The suction head of a robot tool needs a base that holds its post and offers places for other fittings. Zero is the face toward the arm.

1. Arm side: a spacer with a 32 mm bore, four M4 threads 10.5 mm deep on a 48 mm circle at 45°, 135°, 225° and 315°, and a 3 mm dowel, 2 mm proud, at 28.8 mm radius and 45°.
2. Far side, at 16 mm: a post of 30 × 20 mm section, its centre 11 mm off the axis toward 180°. The long side lies along that direction. It has two M5 threads, 12 mm deep and 15 mm apart.
3. Other fittings: four M5 screws on a 76 mm circle at 0°, 90°, 180° and 270°.

A collision loads the post's foot with about 15 N m. People may brush against the rim. We make 4,000 a year.

A disc 90 mm across and 8 mm thick leaves 7 mm of metal outside the centres of the fitting holes on the 76 mm circle. It is turned from 6061 bar, drilled and anodised. The rim has a 3 mm chamfer on the side toward the arm, since people can brush against it.

Under the post the disc thickens to 16 mm as a hub 57 mm across. The post's far corners lie 27.9 mm from the axis, so the hub at 28.5 mm just carries the whole foot.

The post's M5 screws come from the arm side, in counterbores that leave 10 mm under the heads; 20 mm screws then engage 10 mm. On the narrow side 15 N m acts over 10 mm, about 750 N a screw.

A 3 mm spigot centres the disc in the spacer. The dowel's hole is blind and 0.1 mm oversize, because the spigot already does the centring.

The part in build123d (millimetres):

```python
"""Tool disc."""

import math
from build123d import *

LEAD_IN = 0.5
SLIP = 0.04
CLEARANCE = {2.5: 2.9, 3: 3.4, 4: 4.5, 5: 5.5, 6: 6.6}
PIN_D = 3
PIN_PROUD = 2
SPOOL_BORE_R = 16
DISC_R, DISC_T, DISC_HUB_R, DISC_HUB_H, DISC_PCR = 45, 8, 28.5, 8, 24
DISC_SPIGOT, DISC_DOWEL_AT = 3, (28.8, 45)  # the dowel's radius and angle: the head fits one way only
POST_X = -11
POST_W = 30


def tan(degrees):
    return math.tan(math.radians(degrees))


FLIP = Rot(180, 0, 0)


def polar(r, degrees):
    return r * math.cos(math.radians(degrees)), r * math.sin(math.radians(degrees))


def broken(corners):
    """An outline of (r, z) corners; a third number is that corner's chamfer."""
    points = []
    for k, (r, z, *size) in enumerate(corners):
        for other in (corners[k - 1], corners[(k + 1) % len(corners)]) if size else ():
            share = size[0] / math.dist((r, z), other[:2])
            points.append((r + (other[0] - r) * share, z + (other[1] - z) * share))
        if not size:
            points.append((r, z))
    return points


def half_section(corners, rounds=()):
    """The sketch of a turned shape; rounds: (corner's index, radius)."""
    with BuildSketch(Plane.XZ) as section:
        with BuildLine():
            Polyline(broken(corners), close=True)
        make_face()
        for k, radius in rounds:
            fillet(section.vertices().sort_by_distance(corners[k][:2])[0], radius)
    return section.sketch


def turned(corners, rounds=()):
    with BuildPart() as body:
        revolve(half_section(corners, rounds), Axis.Z)
    return body.part


def drilled(d, depth):
    """The room of a blind hole, down from z = 0."""
    return turned([(0, 0), (d / 2, 0), (d / 2, -depth), (0, -depth - d / 2 / tan(70))])


def tool_disc_profile():
    r, top = SPOOL_BORE_R - SLIP / 2, DISC_T + DISC_HUB_H
    return [(0, -DISC_SPIGOT), (r, -DISC_SPIGOT, LEAD_IN), (r, 0), (DISC_R, 0, 3), (DISC_R, DISC_T, LEAD_IN), (DISC_HUB_R, DISC_T), (DISC_HUB_R, top, LEAD_IN), (0, top)]


def post_screws():
    return [(POST_X + side * POST_W / 4, 0) for side in (1, -1)]


with BuildPart() as disc:
    revolve(half_section(tool_disc_profile()), Axis.Z)
    with PolarLocations(DISC_PCR, 4, 45):
        Hole(CLEARANCE[4] / 2)
    with Locations(Pos(*polar(*DISC_DOWEL_AT)) * FLIP):
        add(drilled(PIN_D + 0.1, PIN_PROUD + 1), mode=Mode.SUBTRACT)
    with PolarLocations(DISC_R - 7, 4, rotate=False):  # for other fittings
        Hole(CLEARANCE[5] / 2)
    with Locations(*[Pos(x, y, -DISC_SPIGOT) * FLIP for x, y in post_screws()]):
        CounterBoreHole(CLEARANCE[5] / 2, 5, DISC_SPIGOT + DISC_T - 2)

result = disc.part
```
